A pallet truck's lift cylinder pushes its fork frame up through a single cross pin. The cylinder's eye is 20 mm wide with a 20 mm bore; it sits midway in a 22 mm gap between two 10 mm plates with 20 mm bores, and loads the pin with up to 15.7 kN while swinging slightly. At assembly the pin can only be reached from the truck's right, through a 38 mm port in a wall 338 mm from the plates, when the heavy frame may still hang a little out of line. An M6 thread in the right plate, 18 mm above the pin, is free for securing it. One per truck makes 150 a year.

Access from one side settles how the pin is held: a circlip on the far end could not be fitted. The right end therefore has an M6 thread, 14 mm deep, for a small keeper that is also screwed to the plate. This stops the pin from sliding.

It is hardened shafting ground to 19.96 mm, a close running fit in the 20 mm bores. In double shear 15.7 kN gives 25 MPa at the left plate, and 28 MPa at the right one, where the hole for the thread leaves 285 mm2. Bending between plates and eye is 7.9 kN x 11 mm, or about 111 MPa.

The far end tapers over 3 mm to about 14 mm, so it enters a bore that is up to 3 mm out of line and draws the frame into place. The pin is 47 mm long: 42 mm across the plates, and 5 mm more so that the taper ends outside the left bore.

The part in build123d (millimetres):

```python
"""Ram pin, drawn upright: its right end is at z = 0, and its tapered left end points down."""

from math import radians, sin, tan
from build123d import *

CUT = Mode.SUBTRACT
PIN_PLAY = 0.04
PIN_END = 5
LEAD_IN = 0.8
LUG_T = 10
CLEVIS_GAP = 22
LINK_GRIP = CLEVIS_GAP + 2 * LUG_T
PIN_NOSE = 3
PIN_TAPPED = (6, 14)


def closed(turns, plane):
    """A face bounded by arcs (start, middle, end) and the lines between them."""
    with BuildSketch(plane) as sketch:
        with BuildLine():
            for (start, middle, end), (following, _, _) in zip(turns, turns[1:] + turns[:1]):
                if (end - start).length > 1e-6:
                    ThreePointArc(start, middle, end)
                if (following - end).length > 1e-6:
                    Line(end, following)
        make_face()
    return sketch.sketch


def outline(points, plane=Plane.XY):
    """A polygon; a third number rounds that corner."""
    corners, turns = [Vector(*p[:2]) for p in points], []
    for k, (point, c) in enumerate(zip(points, corners)):
        a, b = (corners[k - 1] - c).normalized(), (corners[(k + 1) % len(corners)] - c).normalized()
        r, half = point[2] if len(point) > 2 else 0, radians(a.get_angle(b)) / 2
        turns.append((c + a * (r / tan(half)), c + (a + b).normalized() * (r / sin(half) - r), c + b * (r / tan(half))) if r else (c, c, c))
    return closed(turns, plane)


def turned(profile, place=Location(), mode=Mode.ADD):
    """A body of revolution from (diameter, z) points."""
    frame = Plane(place)
    revolve(outline([(p[0] / 2, *p[1:]) for p in profile], Plane(place * Plane.XZ.location)), Axis(frame.origin, frame.z_dir), mode=mode)


def rounds(d, zs, places=(Location(),), mode=Mode.ADD):
    with Locations(*places), Locations((0, 0, sum(zs) / 2)):
        Cylinder(d / 2, zs[1] - zs[0], mode=mode)


def drill(seats, d, deep):
    rounds(d, (-deep, 0), seats, CUT)


grip = LINK_GRIP

with BuildPart() as p:
    d, end = 20 - PIN_PLAY, -grip - PIN_END
    turned([(0, 0), (d - 2 * LEAD_IN, 0), (d, -LEAD_IN), (d, end + PIN_NOSE), (d - 2 * PIN_NOSE, end), (0, end)])
    drill([Location()], *PIN_TAPPED)

result = p.part
```
